Under the floor of a line-marking robot, 85 mm above the road, this part holds the paint valve and its jet on one vertical axis. Measured from that axis, the floor has two M5 threads 34 mm ahead and 12 mm to each side; the valve is 20 mm long, 24 wide and 29 high, with its hose behind, its coil on the left and a switch on the right, and a hollow M10 bolt from below holds it and reaches, with the jet, 17 mm further down. Nothing may hang lower than 25 mm above the road, and the jet must be adjustable by several millimetres along the robot. It meets stones, wet paint and daily washing, with 200 built a year.

Three sides of the valve are taken by hose, coil and switch, so the only free way up to the floor is ahead of it. That gives a Z: a top flange under the floor, a web 18 mm ahead of the axis, and a lower flange that reaches back under the valve. The web stays 8 mm clear of the valve's body.

The lower flange has its underside 47 mm above the road. The jet then ends at 30 mm, and 6.5 mm remain between valve and floor.

I choose 2.5 mm stainless 304, laser-cut and folded, because paint and wash water would soon get under any coating on the edges. It is 44 mm wide. Two slots let it slide 8 mm in all along the robot, 6 mm of that backward from the nominal place. The bolt's hole is 10.4 mm, so it fixes the jet's place closely.

The part in FreeCAD (millimetres):

```python
"""Nozzle bracket. Hangs from z = 0; the slots set the nozzle along the robot."""

import FreeCAD as App
import Part
from FreeCAD import Vector

CLEAR = {3: 3.4, 4: 4.5, 5: 5.5, 6: 6.6, 8: 9}  # clearance holes
FLOOR = 85
MAST_X = -48
NOZZLE_Z, BRACKET_W, BRACKET_WEB, BRACKET_SCREW_X, BRACKET_SCREWS = 47, 44, MAST_X + 18, MAST_X + 34, 24  # NOZZLE_Z is above the road; the axis of valve and jet is at x = MAST_X on the robot, and at x = 0 here
HOLDER_THREAD = (10, 1, 14)
BRACKET_T = 2.5


def round_bends(solid, spots, radius):
    """Rounds the edges along y whose midpoints are at the (x, z) spots."""
    edges = [e for e in solid.Edges if any(e.CenterOfMass.isEqual(Vector(x, 0, z), 0.001) for x, z in spots)]
    return solid.makeFillet(radius, edges)


def slot(x, y, z, spacing, d, height):
    """A slot along x, centred on (x, y), that rises from z."""
    x1, x2, r = x - spacing / 2, x + spacing / 2, d / 2
    wire = Part.Wire([
        Part.LineSegment(Vector(x1, y - r, z), Vector(x2, y - r, z)).toShape(),
        Part.Arc(Vector(x2, y - r, z), Vector(x2 + r, y, z), Vector(x2, y + r, z)).toShape(),
        Part.LineSegment(Vector(x2, y + r, z), Vector(x1, y + r, z)).toShape(),
        Part.Arc(Vector(x1, y + r, z), Vector(x1 - r, y, z), Vector(x1, y - r, z)).toShape(),
    ])
    return Part.Face(wire).extrude(Vector(0, 0, height))


web = BRACKET_WEB - MAST_X
foot = NOZZLE_Z - FLOOR  # underside of the nozzle flange

# Side profile of the sheet, with sharp bends
outline = [
    (web + 32, 0),
    (web, 0),
    (web, foot + BRACKET_T),
    (-14, foot + BRACKET_T),
    (-14, foot),
    (web + BRACKET_T, foot),
    (web + BRACKET_T, -BRACKET_T),
    (web + 32, -BRACKET_T),
]
points = [Vector(x, -BRACKET_W / 2, z) for x, z in outline]
bracket = Part.Face(Part.makePolygon(points + points[:1])).extrude(Vector(0, BRACKET_W, 0))

# Outsides and insides of the two bends
bracket = round_bends(bracket, [(web, 0), (web + BRACKET_T, foot)], 2 * BRACKET_T)
bracket = round_bends(bracket, [(web, foot + BRACKET_T), (web + BRACKET_T, -BRACKET_T)], BRACKET_T)

for y in (-BRACKET_SCREWS / 2, BRACKET_SCREWS / 2):
    bracket = bracket.cut(slot(BRACKET_SCREW_X - MAST_X + 2, y, -2 * BRACKET_T, 8, CLEAR[5], 3 * BRACKET_T))
bracket = bracket.cut(Part.makeCylinder((HOLDER_THREAD[0] + 0.4) / 2, 8, Vector(0, 0, foot - 4)))

result = bracket
Part.show(result)
```
